Design the vessel in which 140 kg of silicon chunks are melted and a crystal is pulled: 10,000 a year, each for one run up to 1,500 °C in thin argon.

It lies loose in a graphite seat. From the seat's lowest point a sphere of 610 mm radius rises into a 618 mm bore through a tangent corner of 127 mm radius. Leave 1 to 4 mm a side, cold. The graphite turns it at up to 15 rpm and can carry the load; the corner runs hottest.

The melt, 55 litres, dissolves up to 2 mm of the inner face. This must free no bubbles or contaminants and leave 5 mm of wall. Heat from all round must spread evenly.

Keep the rim at least 150 mm above the melt and at most 500 mm above the seat's lowest point. Empty mass: 35 kg at most. The rim is handled and must not chip.

Quartz glass withstands one run and adds mainly oxygen to the melt, most of which leaves with the argon. It softens when hot, so the outside copies the seat: a 610 mm dish, a 127 mm corner and a 613 mm side, 2.5 mm clear all round.

The wall is 11 ±3 mm, which leaves 6 mm at the thinnest after the melt has taken 2 mm. An inside corner radius of 121 mm thickens the hot corner to 12 mm. The inner 6 mm is clear, so that the melt opens no bubbles; the rest is opaque and scatters the heat.

The 445 mm height gives 107 litres, of which the solid silicon takes 60, and puts the melt about 189 mm below the rim. Mass is 10.6 L × 2.2 kg/L = 23 kg.

Quartz sand is spun against the wall of a rotating mould and fused from within by an electric arc. A vacuum drawn through the mould clears the inner layer of bubbles and is then cut back, so that the outer layer stays opaque. The rim is cut flat, and 0.6 mm bevels protect both edges.

The model, in build123d:

```python
"""Crucible. Opaque shell and clear lining, fused into one seamless body with a flat, bevelled rim."""

from build123d import *

OUTER_D = 613
HEIGHT = 445
CORNER_R = 127
DISH_R = 610  # spherical underside
WALL = 11
BOTTOM_WALL = 11
INNER_CORNER_R = 121  # thickens the corner, the hottest place, to 12
RIM_BEVEL = 0.6  # on both edges, against chipping
OUTER_R = OUTER_D / 2
BORE_R = OUTER_R - WALL
OUTSIDE = (OUTER_R, DISH_R, CORNER_R)
INSIDE = (BORE_R, DISH_R - BOTTOM_WALL, INNER_CORNER_R)


def cup_section(radius, dish_r, corner_r):
    """Half section of a cup: a spherical dish, a tangent corner and a straight side."""
    with BuildSketch(mode=Mode.PRIVATE) as section:
        with Locations((0, HEIGHT)):
            Rectangle(radius, dish_r, align=(Align.MIN, Align.MAX))
        with Locations((0, DISH_R)):
            Circle(dish_r, mode=Mode.INTERSECT)
        fillet(section.vertices().group_by(Axis.X)[-1].sort_by(Axis.Y)[0], corner_r)
    return section.sketch


with BuildPart() as crucible:
    with BuildSketch(Plane.XZ):
        add(cup_section(*OUTSIDE))
        add(cup_section(*INSIDE), mode=Mode.SUBTRACT)
    revolve(axis=Axis.Z)
    chamfer(crucible.edges().group_by(Axis.Z)[-1], RIM_BEVEL)

result = crucible.part
```
